- A side of the box that joins an upper and a lower motor at the end of a drone's arm. It keeps the box square and carries a motor controller.
- Origin: the rotor axis at mid-height, with x outward along the arm.
- The box runs from x = -58 to 41 mm and is 70 mm high. The motors' flanges begin 36 mm above and below the middle.
- The motor plates have M3 threads at x = -42.5 and 25.5 mm, 32 mm above and below the middle.
- The controller, 72 x 44 mm, lies on the inner face, centred on the rotor axis. It has M3 threads at x = ±28 mm. Its finned back faces the plate and must be cooled by the rotors' air.
- Each side takes half of the thrust in a pull-up: 78 N.
- 600 a year, used outdoors when dry.

Stiffness in its own plane and an open path for air are what count, so I use flat 6061 sheet of 1.5 mm, laser cut and anodised. At 99 x 70 mm it covers the box's full side and stays 1 mm clear of the motor flanges.

Four windows of 30 x 11 mm lie mostly over the controller's fins. One large opening would cool better, but would leave a frame that racks. With four, a cross of metal remains, 19 mm high and 12 mm wide. Cut through two windows, the plate still has 48 x 1.5 mm, so 78 N gives about 1 MPa of shear.

The controller's two holes lie on the middle line, in the uncut band. They are centred on the rotor axis, not on the plate, whose middle is 8.5 mm further in. All six holes are 3.4 mm. The pattern is the same above and below the middle line, so the sheet turns over to serve either side of the pod.

The part in CadQuery (millimetres):

```python
"""Side plate."""

import cadquery as cq

CLEAR = {3: 3.4, 4: 4.5}
POD_BACK = -58
POD_FRONT = 41
POD_H = 70
SIDE_T = 1.5
POD_L, POD_MID = POD_FRONT - POD_BACK, (POD_FRONT + POD_BACK) / 2
SHELF_H = 6
SIDE_SCREW_PITCH = 68
SIDE_VENT, SIDE_VENT_AT = (30, 11), (21, 15)
ESC_SCREW = 28


def pair(points):
    """Points on both sides of the centre plane."""
    return [(x, side * y) for x, y in points for side in (-1, 1)]


def grid(dx, dy, x=0):
    return pair([(x - dx / 2, dy / 2), (x + dx / 2, dy / 2)])


SIDE_SCREWS = grid(SIDE_SCREW_PITCH, POD_H - SHELF_H, POD_MID)
ESC_HOLES = [(-ESC_SCREW, 0), (ESC_SCREW, 0)]

plate = (
    cq.Workplane("XY", origin=(POD_MID, 0, 0))
    .box(POD_L, POD_H, SIDE_T, centered=(True, True, False))
    .edges("|Z")
    .fillet(1.5)
)

vents = (
    cq.Workplane("XY", origin=(POD_MID, 0, 0))
    .rarray(2 * SIDE_VENT_AT[0], 2 * SIDE_VENT_AT[1], 2, 2)
    .rect(*SIDE_VENT)
    .extrude(SIDE_T)
    .edges("|Z")
    .fillet(2)
)

result = (
    plate.cut(vents)
    .faces(">Z")
    .workplane(origin=(0, 0, 0))
    .pushPoints(SIDE_SCREWS + ESC_HOLES)
    .hole(CLEAR[3])
)
```
